Across the rear of a mobile robot's chassis, this piece stiffens a 12 mm steel plate and carries a 178 kg counterweight. Measured from the machine's middle and the plate's top face, two steel chassis beams, 60 wide and 40 high, butt against its front face 435 mm behind the middle, centred 310 to each side, and the weight rests 40 above the plate, reaching 425 to each side. A laser scanner centred 501 behind and 501 to the left looks out between 3 and 35 above the plate; it needs 75 mm free round its centre, and nothing may lie further back than 500. Ten are needed a year, for indoor use.

The weight is 1,750 N. If the beam had to carry it alone between the two chassis beams, 620 apart, the moment would be 1,750 × 0.62 / 8 = 136 N·m. A rectangular tube of 60 × 40 × 3 has a section modulus of about 6,100 mm³ at the hole in its middle, so it sees 22 MPa against a yield of 235. S235 tube is ample and welds easily to plate and beams.

Laid flat, the tube is 40 high like its neighbours, so the weight rests on all three. Its rear face comes 495 behind the middle, just inside the scanner's line of sight.

It is sawn to 816. Each end then stops 408 from the middle, and its nearest corner stays 93 from the scanner's centre. There is one 6.6 hole in the middle of the top. It isn't needed as a vent for welding, since both ends of the tube are open, and can be left out.

The part in FreeCAD (millimetres):

```python
"""Rear beam, drawn about its own centre with its length along x and its top toward +z.
On the robot it lies across, its centre 465 behind the machine's middle and 20 above the plate."""

import FreeCAD as App
import Part
from FreeCAD import Vector

CLEAR = {3: 3.4, 4: 4.5, 5: 5.5, 6: 6.6, 8: 9, 10: 11, 12: 13.5}  # ISO 273
BEAM = (60, 40, 3)
REAR_BEAM_Y = 408


def rounded_bar(length, width, height, radius):
    """A solid bar along x about the origin, its long edges rounded."""
    box = Part.makeBox(length, width, height, Vector(-length / 2, -width / 2, -height / 2))
    long_edges = [e for e in box.Edges if e.BoundBox.XLength > length / 2]
    return box.makeFillet(radius, long_edges)


length = 2 * REAR_BEAM_Y

width, height, wall = BEAM
outside = rounded_bar(length, width, height, 2 * wall)
inside = rounded_bar(length, width - 2 * wall, height - 2 * wall, wall)
bar = outside.cut(inside)

# through the top wall only
hole = Part.makeCylinder(CLEAR[6] / 2, height, Vector(0, 0, 0))
bar = bar.cut(hole)  # not needed as a vent: the tube's ends are open

result = bar
Part.show(result)
```
